The lid shuts a robotic mower's dry electronics tub against hose jets, under a loose plastic shell. 20,000 a year. Datum: ground under the rear axle, y to the tail, z up.
- Tub rim, in PP-GF30: z 158, 244 wide, y −378 to 94, corner radii 26 front, 60 rear; a 4.5 mm seal groove surrounds it.
- 4.2 mm screws: (±133, −310/−220/−140/−45), (0/±37, −389), (0, 105), (±122.2, −378.2), (±131.4, 48.8). Dowels, 5 mm: (±133, −175).
- Shell screws from below: (±133, −272), (±133, −88), (±107.6, 88.4). The shell's 8.5 mm bosses locate it; its shrinkage may differ by 0.32 per cent.
- Dial spindle, 16 mm, at (0, −157), seal 16 x 30 x 7. Its drum reaches z 191, with stop pins to 199; its shoulder stands at 197.
- On top, z 215: panel socket, 10 mm thread, at (−56, −112); camera screws (±57, −314), antenna 56 square at (0, −268). The camera's lead passes down at (0, −314), through a 12 mm hole inside its O-ring, and the antenna's at (48, −268), in a grommet for an 8 mm hole.
- Beneath: key board, top z 210.4, screws (±22, −75); detent plunger 6 x 7 at (−30.2, −193).
- Leads rise to z 190 behind y −70.

The lid has to seal flat, carry the camera at its set height and locate the shell. I mould it in PC-ABS, which shrinks little and keeps a long flange flat. The flange is 3 mm thick.

The body rises in three tiers, to z 183, 196 and 215, so it is tall only over the leads and the drum and under the camera. Its sides have 2 degrees of draft. Four ribs, 10 mm high, stiffen the front flange and hold it down on the seal.

One dowel hole is round and the other oblong, so the pins do not fight. The lid's own screws would in round 4.5 mm holes, which leave 0.15 mm of play a side: the farthest is 346 mm from the round dowel hole at (133, −175). If lid and tub differ by 0.2 per cent, that hole is 0.7 mm out and its edge would stand in the screw's way. So all sixteen are slots that point to the round dowel hole, 4.5 mm wide and longer than that by 0.64 per cent of their distance from it, 2.2 mm at most. That gives the farthest screw 1.25 mm each way. The shell sits in a round cup at (133, −272) and an oblong one at the far rear corner, 433 mm away. There 0.32 per cent is 1.4 mm, and the shell's other screw holes are slotted toward the round cup too.

A tube on the top tier holds the spindle's seal. Its lower end stands 0.5 mm above the drum's shoulder and stops the spindle when the dial is pulled.

CAD program (build123d, mm):

```python
"""Lid."""

import math
from build123d import *

WALL = 3
RIB = 2
DRAFT, BORE_DRAFT, GLUE_GAP = 1, 0.6, 0.1
CORNER_R = 1.5
ROOT_R = 1
BIG_PILOT = 3.3
BIG_CLEAR = 4.5
BIG_BOSS = 8.5
SMALL_PILOT = 2.25
SMALL_BOSS = 6
DISC_Y = -157
KEY_Y = -75
TUB_X, TUB_FRONT, TUB_REAR, TUB_FRONT_R, TUB_REAR_R = 122, -378, 94, 26, 60  # outside, at the rim
LID_Z = 158
GROOVE_W = 4.5
FLANGE_W = 7
LUG_OUT = 11
LUG_D = 9
LID_SCREW_X, LID_SCREW_Y = (-37, 0, 37), (-310, -220, -140, -45)  # along the front and the sides
SHELL_SCREW_Y, SHELL_BOSS_ROOFS = (-272, -88), (195, 194.5, 197.5)
DOWEL_Y = -175
DOWEL_D = 5
PILOT_PLAY = 0.3
CUP_H = 3
SHELL_DRIFT = 0.0032  # of their length, by which shell and lid may differ: the shell is fixed in one cup, and its other screws are slotted toward that; the lid's own slots, toward the round dowel hole, allow as much
LID_GROMMET_D = 8
LID_TIERS = [(216, -338, 78, 42, 183), (196, -84, 68, 32, 196), (146, -333, -48, 14, 215)]  # width, front, rear, corner radius, top
LID_TOP_Z = LID_TIERS[-1][-1]
CAMERA_Y = -314
CAMERA_SCREW_X = 57
CAMERA_HOLE_D = 12
ANTENNA_LEAD, FENCE_Y = (48, -268), -226  # the fence keeps the lid's leads off the drum
PANEL_SOCKET = (-56, -112)
SOCKET_THREAD = 10
BOARD_T = 1.6
KEY_BOARD = ((0, KEY_Y, 208.8), (56, 28), [(22, 0), (-22, 0)])
DRUM_TOP = 188
CAP_SHOULDER_Z = 197
DETENT_R = 47
DETENT_ANGLE = 230
PLUNGER_BOSS_D = 10
PLUNGER = (6, 7)
PLUNGER_COLLAR = (6.5, 1)
PLUNGER_Z = DRUM_TOP + WALL + 0.6
DIAL_SEAL = (16, 30, 7)


def rise(angle):
    return math.tan(math.radians(angle))


def polar(r, angle):
    return r * math.cos(math.radians(angle)), r * math.sin(math.radians(angle))


def paired(*points):
    """Each point and its mirror image across the mower's middle."""
    return [(side * x, *rest) for x, *rest in points for side in (1, -1)]


def lathe(*outline):
    """An outline of (r, z), revolved about z."""
    return Solid.revolve(Face(Wire.make_polygon([(r, 0, z) for r, z in outline])), 360, Axis.Z)


def turned(*outline, at=((0, 0),), mode=Mode.ADD):
    with Locations(*at):
        add(lathe(*outline), mode=mode)


def pin(d, root, tip, draft=DRAFT):
    """A drafted round, d across at its tip and wider at its root."""
    return lathe((0, root), (d / 2 + abs(tip - root) * rise(draft), root), (d / 2, tip), (0, tip))


def bosses(places, d, root, tip, draft=DRAFT, mode=Mode.ADD):
    with Locations(*places):
        add(pin(d, root, tip, draft), mode=mode)


def holes(places, d, mouth, floor, draft=0):
    """Holes, d across at the mouth."""
    bosses(places, d - 2 * abs(floor - mouth) * rise(draft), mouth, floor, draft, Mode.SUBTRACT)


def seat_r(d, height):
    """The radius of a seal's moulded seat, so high above its floor; it is tight there."""
    return d / 2 - 0.04 + height * rise(BORE_DRAFT - 0.08)


def pilot(d, mouth, floor):
    """A cored hole for a thread-forming screw, with its lead-in."""
    way, taper = math.copysign(0.6, floor - mouth), abs(floor - mouth) * rise(BORE_DRAFT - 0.05)
    return lathe((0, mouth), (d / 2 + 0.6, mouth), (d / 2 + 0.03, mouth + way), (d / 2 + 0.03 - taper, floor), (0, floor))


def pilots(places, d, mouth, floor):
    with Locations(*places):
        add(pilot(d, mouth, floor), mode=Mode.SUBTRACT)


def pilot_cup(root, way=1, longer=0):
    """A ring with a lead-in, which takes the end of a screw boss; it may be longer along x."""
    r, top = (BIG_BOSS + PILOT_PLAY) / 2, root + way * CUP_H
    outside, inside = [(r + 2.1, root), (r + 2, top)], [(r, root), (r + 0.05, top - way), (r + 0.9, top)]
    if not longer:
        return lathe(*outside, *inside[::-1])
    slot = lambda rings: Solid.make_loft([Pos(0, 0, z) * oblong(2 * r + longer, 2 * r, r).faces()[0].outer_wire() for r, z in rings], True)
    return slot(outside).cut(slot(inside))


def drafted(sketch, root, tip, draft=DRAFT, plane=Plane.XY):
    """The sketch, laid at the height root of the plane and drawn to the height tip, narrowing as it goes."""
    face = plane.offset(root) * sketch.faces()[0]
    way = plane.z_dir * (tip - root)
    face = face if face.normal_at().dot(way) > 0 else -face
    return Solid.extrude_taper(face, way, draft) if draft else Solid.extrude(face, way)


def oblong(w, l, r=0, at=(0, 0)):
    with BuildSketch(mode=Mode.PRIVATE) as sketch:
        with Locations(at):
            if not r:
                Rectangle(w, l)
            elif 2 * r >= min(w, l):
                SlotOverall(max(w, l), min(w, l), rotation=90 * (l > w))
            else:
                RectangleRounded(w, l, r)
    return sketch.sketch


def outline(*corners):
    """A polygon; a third number at a corner rounds it."""
    with BuildSketch(mode=Mode.PRIVATE) as sketch:
        add(Face(Wire.make_polygon([c[:2] for c in corners])))
        for corner in corners:
            if len(corner) > 2:
                fillet(sketch.vertices().sort_by_distance((*corner[:2], 0))[0], corner[2])
    return sketch.sketch


def rib(a, b, root, tip, thick=RIB):
    """A straight rib from a to b in plan, thick at its root."""
    (ax, ay), (bx, by) = a, b
    blade = drafted(oblong(math.hypot(bx - ax, by - ay), thick), root, tip, BORE_DRAFT)
    return blade.moved(Location(((ax + bx) / 2, (ay + by) / 2, 0), math.degrees(math.atan2(by - ay, bx - ax))))


def inside_corners(shape, where=lambda middle: True):
    """The edges at which two faces meet in a sharp inside corner, chosen by where their middle lies."""
    sides, corners = {}, []
    for face in shape.faces():
        for edge in face.edges():
            sides.setdefault(edge, []).append((edge, face))
    for (edge, face), (_, other) in (pair for pair in sides.values() if len(pair) == 2):
        a, b = face.normal_at(edge @ 0.5), other.normal_at(edge @ 0.5)
        if a.get_angle(b) > 40 and a.cross(b).dot(edge % 0.5) < 0 and where(edge @ 0.5):
            corners.append(edge)
    return corners


def add_rounded(builder, features, radius=ROOT_R):
    """Adds walls, ribs or bosses, and rounds the inside corners that they make."""
    before = [edge @ 0.5 for edge in inside_corners(builder.part)]
    add(features)
    fillet(inside_corners(builder.part, lambda middle: all((middle - other).length > 0.01 for other in before)), radius)


def tub_outline(grow=0):
    x, front, rear = TUB_X + grow, TUB_FRONT - grow, TUB_REAR + grow
    return outline((x, front, TUB_FRONT_R + grow), (x, rear, TUB_REAR_R + grow), (-x, rear, TUB_REAR_R + grow), (-x, front, TUB_FRONT_R + grow))


def round_corner(y, r, angle):
    """A lug's place at a corner of the tub, whose arc has its centre at y."""
    x, dy = polar(r + LUG_OUT, angle)
    return TUB_X - r + x, y + dy


LID_SCREWS = [*((x, TUB_FRONT - LUG_OUT) for x in LID_SCREW_X), (0, TUB_REAR + LUG_OUT), *paired(
    round_corner(TUB_FRONT + TUB_FRONT_R, TUB_FRONT_R, -45), round_corner(TUB_REAR - TUB_REAR_R, TUB_REAR_R, 12),
    *((TUB_X + LUG_OUT, y) for y in LID_SCREW_Y))]
SHELL_SCREWS = paired(*((*place, roof) for place, roof in zip(
    [*((TUB_X + LUG_OUT, y) for y in SHELL_SCREW_Y), round_corner(TUB_REAR - TUB_REAR_R, TUB_REAR_R, 50)], SHELL_BOSS_ROOFS)))
SHELL_LUGS = [place[:2] for place in SHELL_SCREWS]
DOWELS = paired((TUB_X + LUG_OUT, DOWEL_Y))


def board_screws(board):
    (x, y, _), _, screws = board
    return [(x + u, y + v) for u, v in screws]


def toward_fixed_cup(place, fixed=SHELL_LUGS[0]):
    """A frame at a screw, whose x points to the shell's fixed cup or another fixed place, and how much longer than wide a slot is there."""
    x, y = (a - b for a, b in zip(fixed, place))
    return Location(place, math.degrees(math.atan2(y, x))), 2 * SHELL_DRIFT * math.hypot(x, y)


def shell_slots(d, low, high):
    """A lug or hole at each of the shell's screws: round at the first, and drawn out toward it at the others."""
    return [frame * (drafted(oblong(d + longer, d, d), low, high, 0) if longer else pin(d, low, high, 0)) for frame, longer in map(toward_fixed_cup, SHELL_LUGS)]


def lid_body(inset):
    with BuildPart(mode=Mode.PRIVATE) as body:
        foot = LID_Z
        for width, front, rear, r, top in LID_TIERS:
            add(drafted(oblong(width - 2 * inset, rear - front - 2 * inset, r - inset, (0, (front + rear) / 2)), foot, top - inset, 2))
            fillet(body.faces().sort_by(Axis.Z)[-1].edges(), 4.5 - inset)
            foot = LID_TIERS[0][-1] - 2 * WALL - 3
    return body.part


def plunger_at():
    x, y = polar(DETENT_R, DETENT_ANGLE)
    return x, DISC_Y + y


ceiling, nose, thrust = LID_TOP_Z - WALL, PLUNGER_Z + PLUNGER_COLLAR[1], CAP_SHOULDER_Z + 0.5
key_screws, camera_screws = board_screws(KEY_BOARD), paired((CAMERA_SCREW_X, CAMERA_Y))
with BuildPart() as lid:
    add([drafted(tub_outline(FLANGE_W), LID_Z, LID_Z + WALL, 0), lid_body(0)])
    fillet(inside_corners(lid.part), CORNER_R)
    add([*(Pos(x, y) * pin(LUG_D + 5, LID_Z, LID_Z + WALL, 0) for x, y in LID_SCREWS + DOWELS), *shell_slots(LUG_D + 5, LID_Z, LID_Z + WALL)])
    add([frame * pilot_cup(LID_Z + WALL, longer=longer) for frame, longer in map(toward_fixed_cup, (SHELL_LUGS[0], SHELL_LUGS[-1]))])
    add_rounded(lid, [*(rib((x, LID_TIERS[2][2] - 3), (x, LID_TIERS[1][2] - 14), LID_TIERS[1][-1], LID_TIERS[1][-1] + 6) for x in (-48, -24, 0, 24, 48)),
                      *(rib((x, LID_TIERS[0][1] + 2.5), (x, TUB_FRONT - GROOVE_W), LID_Z + WALL, LID_Z + WALL + 10)
                        for x in (-62, -23, 23, 62))])  # the front ones keep it down on the seal
    add(lid_body(WALL), mode=Mode.SUBTRACT)
    add_rounded(lid, rib(*paired((LID_TIERS[2][0] / 2 - 2.2, FENCE_Y)), ceiling + 0.5, LID_TIERS[0][-1] - 1, 2.2))
    add_rounded(lid, Pos(0, DISC_Y) * lathe((0, thrust), (11.2, thrust), (11.5, ceiling), (17.7, ceiling), (17.5, LID_TOP_Z + DIAL_SEAL[2] + 0.5),
                                            (0, LID_TOP_Z + DIAL_SEAL[2] + 0.5)), CORNER_R)
    turned((0, CAP_SHOULDER_Z), (8.55, CAP_SHOULDER_Z), (8.75, LID_TOP_Z), (seat_r(DIAL_SEAL[1], 0), LID_TOP_Z),
           (seat_r(DIAL_SEAL[1], DIAL_SEAL[2]), LID_TOP_Z + DIAL_SEAL[2] - 0.3), (DIAL_SEAL[1] / 2 + 0.4, LID_TOP_Z + DIAL_SEAL[2] + 0.5),
           (0, LID_TOP_Z + DIAL_SEAL[2] + 0.5), at=[(0, DISC_Y)], mode=Mode.SUBTRACT)
    bosses([plunger_at()], PLUNGER_BOSS_D, ceiling, nose)
    holes([plunger_at()], PLUNGER[0] - 0.8, nose, ceiling, BORE_DRAFT)
    holes([plunger_at()], PLUNGER[0] + GLUE_GAP, nose, PLUNGER_Z + PLUNGER[1] + 0.5)
    bosses(key_screws, SMALL_BOSS, ceiling, KEY_BOARD[0][2] + BOARD_T)
    bosses(key_screws, SMALL_BOSS, LID_TOP_Z, LID_TOP_Z + 4.5)
    pilots(key_screws, SMALL_PILOT, KEY_BOARD[0][2] + BOARD_T, LID_TOP_Z + 2.7)
    bosses(camera_screws, BIG_BOSS, ceiling, LID_TOP_Z - 13.5)
    pilots(camera_screws, BIG_PILOT, LID_TOP_Z, LID_TOP_Z - 11.5)
    add([frame * drafted(oblong(BIG_CLEAR + longer, BIG_CLEAR, BIG_CLEAR), LID_Z, LID_Z + WALL, 0)
         for frame, longer in (toward_fixed_cup(place, DOWELS[0]) for place in LID_SCREWS)], mode=Mode.SUBTRACT)  # lid and tub may differ too: slotted toward the round dowel hole
    add(shell_slots(BIG_CLEAR, LID_Z, LID_Z + WALL), mode=Mode.SUBTRACT)
    holes(DOWELS[:1], DOWEL_D + PILOT_PLAY, LID_Z, LID_Z + WALL)
    add(drafted(oblong(DOWEL_D + 1.5, DOWEL_D + PILOT_PLAY, DOWEL_D, DOWELS[1]), LID_Z, LID_Z + WALL, 0), mode=Mode.SUBTRACT)
    holes([ANTENNA_LEAD], LID_GROMMET_D, LID_TOP_Z, ceiling)
    holes([PANEL_SOCKET], SOCKET_THREAD + 0.2, LID_TOP_Z, ceiling)
    holes([(0, CAMERA_Y)], CAMERA_HOLE_D, LID_TOP_Z, ceiling)

result = lid.part
```
